In each pole of a 63 A switch, a follower pushes a sprung copper bridge 4.5 mm off its contacts, and this piece passes the push on and holds the bridge. From the top of the closed bridge, upward: the bridge is 2 mm thick, with a waist 9 mm wide and 4.2 mm long; the follower's face rests at 25.5 mm and must leave 1 mm free for contact wear; a deck between 17.5 and 19.5 mm has a slot of 5.4 × 4.4 mm. The chamber below is 16 mm wide, with guide ribs 4.6 mm apart that stand 1.5 mm out of its side walls. An 8 mm spring presses under the bridge. If the contacts weld, the push reaches 500 N. Arcs burn nearby. At four per switch, 200,000 are needed yearly.

Close to an arc and under 500 N, I want a stiff, flame-retardant insulator: glass-filled polyamide, V-0, injection moulded. The piece is a flat profile 4 mm thick. It lies flat in the mould, so the snap barbs need no slide.

A central pusher, 5 × 4 mm, stands on the bridge and ends at 24.5 mm, which leaves the 1 mm for wear. At 500 N it carries 25 MPa, and its chamfered top, 3.8 × 2.8 mm, bears 47 MPa.

Two legs straddle the bridge's waist and snap under it. They are 1.3 mm thick and about 10 mm long; spreading each by 0.4 mm strains it about 0.8%. The barbs clear the spring by only 0.1 mm. Shoulders 14.6 mm wide run between the guide ribs and keep the bridge square to its contacts.

The model, in build123d:

```python
"""Carrier. A pusher between two legs that snap under the bridge; y = 0 is the bridge's top."""

from collections import namedtuple
from build123d import *

PLAY = 0.2
THIN = 2
Spring = namedtuple("Spring", "wire outside coils free fitted")
CONTACT_SPRING = Spring(0.75, 8, 6, 21, 12)
BODY_H = 33.5
STRIP_T = 2
WAIST_W = 9
STROKE = 4.5
WEAR = 1
CARRIER_T = 4
CARRIER_W = 14.6
PUSHER_W = 5
LEG_T = 1.3
LEG_L = 8
BARB = 0.5
LIFT = STROKE + WEAR
BRIDGE_Z = THIN + CONTACT_SPRING.fitted
DECK_TOP = BODY_H + THIN
FOLLOWER_Z = DECK_TOP + LIFT + 0.5


def symmetric(half):
    """An outline from its right half, listed upward."""
    return [*half, *[(-x, y) for x, y in reversed(half) if x]]


leg, hook, top = (WAIST_W + PLAY) / 2, -STRIP_T - 0.1, FOLLOWER_Z - WEAR - BRIDGE_Z - STRIP_T
pusher, shoulder = PUSHER_W / 2, CARRIER_W / 2
with BuildPart() as p:
    with BuildSketch():
        Polygon(symmetric([(pusher, 0), (pusher, LEG_L), (leg, LEG_L), (leg, hook), (leg - BARB, hook), (leg - BARB, hook - 0.5), (leg + PLAY, hook - 2),
                           (leg + LEG_T, hook - 2), (leg + LEG_T, LEG_L), (shoulder, LEG_L), (shoulder, LEG_L + 3), (pusher, LEG_L + 3), (pusher, top)]), align=None)
    extrude(amount=CARRIER_T / 2, both=True)
    chamfer(p.edges().group_by(Axis.Y)[-1], 0.6)

result = p.part
```
